Each finger of a pipe rack ends in a 40 mm thick steel root with a 25 mm bore, and stands against a hollow beam. This piece locates the finger along the beam and guides a 4 mm electric lead, with its 10 mm plug, from the beam into the finger without chafing. Measured from the root's outer face, there are 3 mm of shims, which hang on this piece by a 25.3 mm hole, then the beam's 8 mm wall with a 26 mm hole. A separate clamp carries the bending; this piece may see 1,500 N along the beam. The finger is pushed home sideways by hand, outdoors, and may have to come off again. Yearly need: 360.

A hollow pin does both jobs. It is turned and drilled from S355 bar, which welds to the root, and painted with it.

The outside is 24.9 mm, to slip into the 25 mm bore before welding, and leaves 1.1 mm in the beam's 26 mm hole for paint and for the finger's position. The shims' hole leaves 0.4 mm, so the paint on the pin must stay under 0.2 mm thick. The length is 55 mm: 40 through the root and 15 beyond. Shims and wall use 11 of those, so 4 mm stands inside the beam, and the lead never touches the edge of the hole.

An 18 mm bore passes the 10 mm plug with room to spare. The wall left is 3.45 mm, and 1,500 N over its 232 mm² is 6.5 MPa in shear.

All four edges have 1 mm chamfers. Outside they lead the finger home; inside they spare the cable.

The part in CadQuery (millimetres):

```python
"""Root spigot. Locates the finger along the side beam, and shields the electric lead.

z = 0 is at the root's inner face; its outer face is at z = 40, and the beam lies beyond.
"""

import cadquery as cq

LEAD = 1  # lead-in chamfer
ROOT_T = 40
SPIGOT_D = 25
SPIGOT_BORE = 18
SPIGOT_OUT = 15

result = (
    cq.Workplane("XY")
    .circle((SPIGOT_D - 0.1) / 2)
    .circle(SPIGOT_BORE / 2)
    .extrude(ROOT_T + SPIGOT_OUT)
    .faces("<Z or >Z")
    .edges()
    .chamfer(LEAD)
)
```
